This part hangs a survey drone's payload from the belly by four rubber damper balls. Origin on the belly's face, above the payload's centre; x forward, z up.

The belly ends at x 0, so the payload hangs ahead of all the screws. Screws go up into it at (-12, ±28) and (-36, ±16). A cable grommet, 15 mm across, stands 1.5 mm proud at x -27 and must stay free.

The balls sit on the diagonals, 90 mm out, with their upper shoulders at z -42. Their axes lean 40 degrees, tops outward. Each has a 7.5 mm neck that grips a 3.2 mm wall. A safety wire loop, 11 mm wide, goes round the support 21 mm inboard of each ball's axis, measured along the support, and mustn't slip off over the ball.

Design for 2.7 kg at 3 g, or 80 N, shared equally. Outdoors; 15,000 a year.

Each ball pulls with 20 N. The arm that carries it is flat for 45 mm and then falls at 40 degrees, so that the ball sits square on it. At that bend the lever is 45 mm and the moment 0.9 N m. The section, 6.8 × 3.2 mm, has a modulus of 11.6 mm³: 78 MPa, about half of what die-cast A380 bears before it yields.

Casting gives the sloping arms in one piece without slides; only the 7.5 mm damper holes are drilled. The wall is 4.2 mm measured upright, which is 3.2 mm square to the slope, as the balls' necks need.

The arms, less than 7 mm wide, let the 11 mm wire loops pass. Pads about 18.5 mm wide at their ends keep the loops from sliding off.

All four screws lie behind the centre, in a broad plate that reaches back to x -42 and bears on the belly there. An opening in it clears the grommet, and bars tie the plate to the front arms.

The model, in CadQuery:

```python
"""Payload bracket."""

import math
import cadquery as cq

DRAFT = 1
LOW_DRAFT = 0.6
CORE_DRAFT = 2
M3_CLEAR = 3.4
SPIDER_SLOPE = 40
SPIDER_THICK = 4.2
DAMPER_NECK = 7.5
BRACKET_FLAT = 45
BRACKET_SEAT = 90
BRACKET_SCREWS = [(x, k * y) for x, y in ((-12, 28), (-36, 16)) for k in (-1, 1)]


def sin(angle):
    return math.sin(math.radians(angle))


def cos(angle):
    return math.cos(math.radians(angle))


def tan(angle):
    return math.tan(math.radians(angle))


def rect(x0, x1, y0, y1, r=0):
    return [(x0, y0, r), (x1, y0, r), (x1, y1, r), (x0, y1, r)]


def centred(wide, high, r=0):
    return rect(-wide / 2, wide / 2, -high / 2, high / 2, r)


def both(half):
    return [*half, *[(x, -y, r) for x, y, r in reversed(half)]]


def turn(corners, angle):
    return [(x * cos(angle) - y * sin(angle), x * sin(angle) + y * cos(angle), r) for x, y, r in corners]


def bends(corners):
    """Each corner with its radius, and the directions in and out."""
    points = [cq.Vector(x, y, 0) for x, y, _ in corners]
    for k, (_, _, r) in enumerate(corners):
        yield points[k], r, (points[k] - points[k - 1]).normalized(), (points[(k + 1) % len(points)] - points[k]).normalized()


def inset(corners, by):
    sense = math.copysign(1, sum(math.atan2(u.cross(v).z, u.dot(v)) for _, _, u, v in bends(corners)))
    moved = []
    for p, r, u, v in bends(corners):
        q = p + cq.Vector(0, 0, sense).cross(u + v) * (by / (1 + u.dot(v)))
        moved.append((q.x, q.y, r and max(r - by * math.copysign(1, sense * u.cross(v).z), 0.3)))
    return moved


def outline(corners, z):
    path = cq.Workplane("XY", origin=(0, 0, z))
    for k, (p, r, u, v) in enumerate(bends(corners)):
        half = math.degrees(u.getAngle(v)) / 2
        start = p - u * (r * tan(half))
        path = path.lineTo(start.x, start.y) if k else path.moveTo(start.x, start.y)
        if r:
            middle = p + (v - u).normalized() * (r * (1 / cos(half) - 1))
            end = p + v * (r * tan(half))
            path = path.threePointArc((middle.x, middle.y), (end.x, end.y))
    return path.close().val()


def stack(levels):
    """A ruled loft through (outline, height)."""
    return cq.Workplane(obj=cq.Solid.makeLoft([outline(corners, z) for corners, z in levels], True))


def pad(corners, z0, z1, draft=DRAFT):
    """An extrusion from z0 to z1 that narrows by the draft."""
    return stack([(corners, z0), (inset(corners, abs(z1 - z0) * tan(draft)), z1)])


def pyramid(flat, top):
    """A flat top with four faces that fall away along the diagonals."""
    fall = 60
    return stack([(turn(centred(2 * half, 2 * half), 45), z) for half, z in ((flat, top), (flat + fall / tan(SPIDER_SLOPE), top - fall))])


def spider(flat, seat, webs):
    """Four sloping arms with a pad for a damper each; seat is the pad's distance from the middle."""
    leg = [(8, -3.4, 2), (seat - 12, -3.4, 3), (seat - 5, -9.7, 5), (seat + 8.7, -9.7, 7)]
    low = -SPIDER_THICK - (seat + 9 - flat) * tan(SPIDER_SLOPE)
    part = pad([p for k in range(4) for p in turn(both(leg), 45 + 90 * k)], 1, low, LOW_DRAFT)
    for shape in webs:
        part = part.union(pad(shape, 1, low, LOW_DRAFT))
    return part.intersect(pyramid(flat, 0)).cut(pyramid(flat, -SPIDER_THICK))


def bracket_casting():
    eye = BRACKET_SEAT + SPIDER_THICK * cos(SPIDER_SLOPE) * sin(SPIDER_SLOPE) / 2
    webs = [both([(-6, 34, 4), (-22, 34, 4), (-42, 19, 4)]), rect(25, 31, -28, 28), rect(-8, 27, 21, 27), rect(-8, 27, -27, -21)]
    screw = cq.Solid.makeCone(
        M3_CLEAR / 2,
        M3_CLEAR / 2 + SPIDER_THICK * tan(CORE_DRAFT),
        SPIDER_THICK,
        cq.Vector(0, 0, 0),
        cq.Vector(0, 0, -1),
    )
    bracket = spider(BRACKET_FLAT, eye, webs).cut(pad(both([(-17, 13, 3), (-37, 8, 3)]), -SPIDER_THICK, 0))
    for x, y in BRACKET_SCREWS:
        bracket = bracket.cut(cq.Workplane(obj=screw.translate(cq.Vector(x, y, 0))))
    return bracket


# The damper's seat on the underside of an arm, square to the slope
seat = cq.Plane(
    origin=(BRACKET_SEAT, 0, -SPIDER_THICK - (BRACKET_SEAT - BRACKET_FLAT) * tan(SPIDER_SLOPE)),
    xDir=(cos(SPIDER_SLOPE), 0, -sin(SPIDER_SLOPE)),
    normal=(sin(SPIDER_SLOPE), 0, cos(SPIDER_SLOPE)),
)
neck = (
    cq.Workplane(seat)
    .workplane(offset=SPIDER_THICK * cos(SPIDER_SLOPE) + 1)
    .circle(DAMPER_NECK / 2)
    .extrude(-(SPIDER_THICK + 1))
)

result = bracket_casting()
for k in range(4):
    result = result.cut(neck.rotate((0, 0, 0), (0, 0, 1), 45 + 90 * k))
```
